Each arm of a small quadcopter is a carbon tube gripped between two flat plates. This piece fills the space between tube and plate, one below the tube and one above. Eight go into each aircraft, 2,000 a year.

Requirements, from the tube's axis and the joint's middle:
- The tube is 16 mm outside with a 1 mm wall, and has a 4.1 mm hole through it, top and bottom, at the joint's middle.
- The plates' inner faces lie 9 mm below and above the axis.
- Four M3 screws pass through both plates at ±10 mm along and ±10.5 mm across.
- Each plate has 2.7 mm holes at ±11 mm along the axis, for locating.
- The joint carries 3.4 N m of bending from the rotor.
- A foot that catches on landing twists the tube with about 0.8 N m.

Two thousand a year of one small, solid shape pays for a mould, provided the same piece serves above and below. So it is symmetrical, and the upper one is simply turned over. Glass-filled nylon, PA6-GF30, gives the stiffness.

The bed is a half round of 16 mm, 30 mm long to spread the bending. The parting face stops 0.2 mm short of the axis. Two halves therefore leave a 0.4 mm gap, and the screws squeeze the tube, not each other.

Friction alone should not hold the twist. A 4 mm peg stands 1.6 mm out of the bed, through the tube's wall. With one in each half, 0.8 N m puts about 53 N on each peg.

Two 2.5 mm pilots, 1.2 mm high, locate the piece in its plate. Pockets 6.5 mm deep between the screws thin the heavy sides. Outer walls, pockets and screw holes all have draft.

The model, in CadQuery:

```python
"""Arm clamp. The lower half; the upper is the same piece turned over. Its peg keeps the tube from twisting, and two pilots locate it in the plate."""

import cadquery as cq

TUBE_D = 16
CLAMP_LENGTH = 30
CLAMP_WIDTH = 28
CLAMP_HEIGHT = 9
CLAMP_GAP = 0.2
PEG_D = 4
CLAMP_HOLES = [(x, y) for x in (-10, 10) for y in (-10.5, 10.5)]
PILOT_D = 2.5
PILOT_HEIGHT = 1.2
CLAMP_PILOTS = [(-11, 0), (11, 0)]
EDGE = 0.3


def turned(outline):
    """An outline of radius and height, revolved about z."""
    return cq.Workplane("XZ").polyline(outline).close().revolve(360, (0, 0), (0, 1))


def pilots(points, d=PILOT_D, height=PILOT_HEIGHT):
    """Locating pegs with a lead-in, pointing down from the underside."""
    return (
        cq.Workplane("XY", origin=(0, 0, -CLAMP_HEIGHT))
        .pushPoints(points)
        .circle(d / 2)
        .extrude(-height)
        .faces("<Z")
        .edges()
        .chamfer(EDGE)
    )


clamp = (
    cq.Workplane("XY", origin=(0, 0, -CLAMP_GAP))
    .placeSketch(cq.Sketch().rect(CLAMP_LENGTH, CLAMP_WIDTH).vertices().fillet(2.5))
    .extrude(CLAMP_GAP - CLAMP_HEIGHT, taper=1)
)
tube = cq.Workplane("YZ").circle(TUBE_D / 2).extrude(CLAMP_LENGTH, both=True)
peg = turned([(0, -TUBE_D / 2 - 0.5), (PEG_D / 2, -TUBE_D / 2 - 0.5), (PEG_D / 2 - 0.05, -6.9), (PEG_D / 2 - 0.45, -6.4), (0, -6.4)])
clamp = clamp.cut(tube).union(peg)

pocket = (
    cq.Workplane("XY", origin=(0, 21.4 / 2, -CLAMP_HEIGHT))
    .placeSketch(cq.Sketch().rect(13.5, 3.2).vertices().fillet(1))
    .extrude(6.5, taper=1.5)
)
clamp = clamp.cut(pocket).cut(pocket.mirror("XZ"))

screw = turned([(0, -CLAMP_HEIGHT), (1.75, -CLAMP_HEIGHT), (1.6, -CLAMP_GAP), (0, -CLAMP_GAP)])
for x, y in CLAMP_HOLES:
    clamp = clamp.cut(screw.translate((x, y, 0)))

clamp = clamp.union(pilots(CLAMP_PILOTS))

result = clamp
```
